Behind a quadcopter's body, two antennas and the battery leads need a support clear of the metal plates. From the craft's centre and the bottom plate's upper face, in mm with y aft, hexagonal posts 6.35 over the corners and 43 high stand at (±13.5, 101), under a top plate. The bottom plate ends at y = 148 and has M3 screws from below at (±12, 144). A video antenna, 150 long and 12 g, screws to an SMA jack (6.35 thread, body 8 across flats) that points aft and 15 degrees up from (0, 164), 15 high. A control antenna with a hub 5 across and 30 long lies crosswise at y = 158.5, 3.8 high, its lead running forward. Two 6 mm battery leads pass on the left and must be tied at y = 94, 28 high, against pulls on their plug. Build 400 a year for outdoor use.

The sloping jack, crosswise clip and overhanging lug would need a complex mould, so this is PA12 from a powder printer, which needs no supports.

Two sleeves, 42.7 mm high, slide over the posts, and 3 mm walls run from them to a block 32 mm wide. Two M3 inserts in the block take the screws. Its middle rises to 22 mm for the jack. The sides stop at 11.5 mm, so the battery leads can lie there.

The jack sits in a hexagonal well, 8.4 mm across flats, and cannot turn when the antenna is screwed on. A boss stands about 2 mm proud at its middle, so a spanner reaches the nut.

The control antenna snaps in from behind through a 4.4 mm throat into a 5.1 mm seat. A 1 mm slit makes the lower jaw a spring, and channels take two ties that shut it. On the left sleeve a 3 mm lug with a wider head keeps the leads' tie from slipping off.

The model, in CadQuery:

```python
"""Tail holder. Two sleeves on the rear standoffs and two walls carry a block for both antennas."""

import math
import cadquery as cq

PAD_T = 25
ARM_T = 10
CLAMP_T = 3
RECESS = 6
BAY = 30
ARM_Z = PAD_T - RECESS  # the bottom plate's upper face, over the ground; the holder is drawn from this face
CLAMP_Z = ARM_Z + ARM_T
DECK_Z = CLAMP_Z + CLAMP_T
TOP_Z = DECK_Z + BAY  # the top plate's underside, over the ground
TAIL_POST = (13.5, 101)
INSERT_D = 4
INSERT_HOLE = 6
TAIL_INSERT = (12, 144)
SLEEVE_BORE = 6.8
BUMPER_PLAY = 0.3
TAIL_W, TAIL_WALL, TAIL_FRONT, TAIL_BACK, TAIL_R, TAIL_SLEEVE = 32, 3, 140, 162, 4, 9.6
TAIL_H, TOWER_W, SHOULDER_H, SHOULDER_Y = 22, 14, 11.5, 122  # the battery leads lie on the low shoulder beside the tower of the antenna
SMA_Y, SMA_Z, ANTENNA_RISE = 164, ARM_Z + 15, 15  # height and rise
SMA_D = 6.35
SMA_AF = 8
SMA_WALL = 2.5
SMA_BOSS_D = 13
SMA_BOSS_L = 5
DIPOLE_Y = 158.5
DIPOLE_Z = ARM_Z + 3.8
DIPOLE_HUB_D = 5
DIPOLE_BARB = 0.3
DIPOLE_JAW_L, DIPOLE_SLIT, DIPOLE_MOUTH_L = 10.5, 1, 1.7  # a slit makes the lower jaw a spring
DIPOLE_TIE_X, DIPOLE_TIE_LOOP, DIPOLE_TIE_R = 10.5, (7.5, 8), 2.5  # two ties shut the clip; their inside length and height
DIPOLE_TIE_Y = DIPOLE_Y + (DIPOLE_HUB_D - DIPOLE_TIE_LOOP[0]) / 2
BATTERY_D = 6
TIE_W = 2.5
TIE_T = 1
TIE_WAY = 0.7  # room round a tie in its channel
LEAD_TIE_Y, LEAD_TIE_H, LUG_T, LUG_HEAD = 94, 28, 3, (2.5, 1.5)  # the battery leads are tied to a lug ahead of the rear left standoff
LUG_X = TAIL_POST[0] - TAIL_SLEEVE / 2
TIED_PITCH = BATTERY_D + 0.2


def pair(x, y):
    return [(x, y), (-x, y)]


def polar(radius, angle):
    return radius * math.cos(math.radians(angle)), radius * math.sin(math.radians(angle))


def sma_plane(floor=0.0):
    """The outer face of the wall that carries the SMA jack; its z is the antenna's axis."""
    return cq.Plane((0, SMA_Y, SMA_Z - floor), (1, 0, 0), (0, *polar(1, ANTENNA_RISE)))


def dipole_loop(grown=0.0):
    """The inside of a tie round the dipole's hub and both jaws, as wide as the tie's channel."""
    length, height = DIPOLE_TIE_LOOP
    return (
        cq.Workplane("XY", origin=(0, DIPOLE_TIE_Y, height / 2))
        .box(TIE_W + TIE_WAY, length + 2 * grown, height + 2 * grown)
        .edges("|X")
        .fillet(DIPOLE_TIE_R + grown)
    )


post_y, seat, throat = TAIL_POST[1], DIPOLE_HUB_D / 2 + 0.05, DIPOLE_HUB_D / 2 - DIPOLE_BARB
behind, neck = post_y + TAIL_SLEEVE / 2, LEAD_TIE_Y - (TIE_W + TIE_WAY) / 2

block = cq.Workplane("XY", origin=(0, (TAIL_FRONT + TAIL_BACK) / 2, 0))
holder = (
    block.box(TAIL_W, TAIL_BACK - TAIL_FRONT, SHOULDER_H, centered=(True, True, False))
    .edges("|Z and >Y")
    .fillet(TAIL_R)
)
tower = block.box(TOWER_W, TAIL_BACK - TAIL_FRONT, TAIL_H, centered=(True, True, False), combine=False)
holder = holder.union(tower)

for x in (TAIL_W / 2 - TAIL_WALL, -TAIL_W / 2):
    wall = (
        cq.Workplane("YZ", origin=(x, 0, 0))
        .polyline([(post_y, 0), (TAIL_FRONT, 0), (TAIL_FRONT, SHOULDER_H), (SHOULDER_Y, SHOULDER_H), (behind, TAIL_H), (post_y, TAIL_H)])
        .close()
        .extrude(TAIL_WALL)
    )
    holder = holder.union(wall)

# the lug's head keeps the battery leads' tie on
lug = (
    cq.Workplane("YZ", origin=(LUG_X, neck, LEAD_TIE_H))
    .rect(post_y - neck, 2 * TIED_PITCH, centered=(False, True))
    .extrude(LUG_T)
    .moveTo(-LUG_HEAD[0], 0)
    .rect(LUG_HEAD[0], 2 * (TIED_PITCH + LUG_HEAD[1]), centered=(False, True))
    .extrude(LUG_T)
)
holder = holder.union(lug)

posts = cq.Workplane("XY").pushPoints(pair(*TAIL_POST))
holder = holder.union(posts.circle(TAIL_SLEEVE / 2).extrude(TOP_Z - ARM_Z - BUMPER_PLAY))
bores = cq.Workplane("XY").pushPoints(pair(*TAIL_POST)).circle(SLEEVE_BORE / 2).extrude(TOP_Z)
inserts = cq.Workplane("XY").pushPoints(pair(*TAIL_INSERT)).circle(INSERT_D / 2).extrude(INSERT_HOLE)
holder = holder.cut(bores).cut(inserts)

# stands proud, so that a spanner reaches the nut
boss = cq.Workplane(sma_plane(ARM_Z)).circle(SMA_BOSS_D / 2).extrude(-SMA_BOSS_L)
jack = cq.Workplane(sma_plane(ARM_Z)).circle(SMA_D / 2 + 0.15).extrude(-SMA_WALL)
# the jack's hexagon can't turn in its well
well = (
    cq.Workplane(sma_plane(ARM_Z))
    .workplane(offset=-SMA_WALL)
    .polygon(6, (SMA_AF + 0.4) / math.cos(math.radians(30)))
    .extrude(TAIL_FRONT - SMA_Y - SMA_BOSS_L)
)
holder = holder.union(boss).cut(jack).cut(well)

# the dipole snaps in from behind
lip = math.sqrt(seat**2 - throat**2)
slit_top = DIPOLE_SLIT - seat
slit_end = -math.sqrt(seat**2 - slit_top**2)
mouth = TAIL_BACK - DIPOLE_Y
clip = (
    cq.Workplane("YZ", origin=(0, DIPOLE_Y, DIPOLE_Z - ARM_Z))
    .moveTo(-DIPOLE_JAW_L, -seat)
    .lineTo(0, -seat)
    .tangentArcPoint((lip, -throat), relative=False)
    .lineTo(mouth - DIPOLE_MOUTH_L, -throat)
    .lineTo(mouth, -seat - 0.2)
    .lineTo(mouth, seat + 0.2)
    .lineTo(mouth - DIPOLE_MOUTH_L, throat)
    .lineTo(lip, throat)
    .threePointArc((-seat, 0), (slit_end, slit_top))
    .lineTo(-DIPOLE_JAW_L, slit_top)
    .close()
    .extrude(TAIL_W, both=True)
)
holder = holder.cut(clip)

# channels for the dipole's ties
channel = dipole_loop(TIE_T + TIE_WAY).cut(dipole_loop())
for x in (DIPOLE_TIE_X, -DIPOLE_TIE_X):
    holder = holder.cut(channel.translate((x, 0, 0)))

# way of the dipole's lead
lead = cq.Workplane("XY", origin=(0, DIPOLE_Y - TAIL_H, 0)).box(
    4, TAIL_H, DIPOLE_Z - ARM_Z + 1.5, centered=(True, False, False)
)
holder = holder.cut(lead)

result = holder
```
